When our drone first grips a door, it hangs level on its front cups and its weight tries to peel them off from the top. We want a heel that leans on the door below the right cup. Take the cup's axis as datum. The rim is 50 mm across and sinks by about 2.2 mm as it grips, until the cleats inside the cup meet the door. Two nylon posts, 8 mm in diameter, end 42 mm below the axis and 22 mm to each side, 5.5 mm behind the free rim. They take 2.2 mm tapping screws. The moment to carry is 0.4 N m, and the heel should bear at least 100 mm below the axis. Doors may be glass and mustn't be scratched. Two a year.

The further down the heel bears, the less it pulls on the cup. I let it reach 115 mm below the axis, where 0.4 N m becomes 3.5 N.

Polycarbonate sheet is tough and kind to glass, and routing gives the outline; a laser would char the edges. At 2 mm thick its face lies 3.5 mm behind the free rim, so it stays 1.3 mm off the door when the cup has sunk its 2.2 mm, and doesn't hinder the grip. The lower edge meets the door once the weight has tilted the cup by 0.65 degrees. The screws are countersunk, so nothing stands out to scratch or to hold the plate off.

The plate is 115 mm wide and 128 mm high. A notch of 28 mm radius leaves 3 mm round the cup, and the plate runs up 13 mm past the axis on both sides of it. Below the posts 73 mm stand free. There 3.5 N bends the edge back by about 2.6 mm at only 3.3 MPa, so the heel is springy but safe. Gap and bend together let the cup tilt by up to 1.9 degrees. That lifts the top of its rim by 0.85 mm, less than the 2.2 mm that it has sunk, so the rim stays on the door.

CAD program (build123d, mm):

```python
"""Heel plate. The origin is on the cup's axis, +Y points down the door, and the countersunk face at z = 2 is toward the door."""

from build123d import *

HEEL = (115, 128)
HEEL_T = 2
HEEL_FROM = -13
HEEL_NOTCH = 28
HEEL_POSTS = (22, 42)
HEEL_SCREW = (2.4, 4)

with BuildPart() as plate:
    with BuildSketch():
        with Locations((0, HEEL_FROM + HEEL[1] / 2)):
            RectangleRounded(*HEEL, 3)
        Circle(HEEL_NOTCH, mode=Mode.SUBTRACT)
    extrude(amount=HEEL_T)
    with Locations(*[(s * HEEL_POSTS[0], HEEL_POSTS[1], HEEL_T) for s in (-1, 1)]):
        CounterSinkHole(HEEL_SCREW[0] / 2, HEEL_SCREW[1] / 2, counter_sink_angle=90)

result = plate.part
```
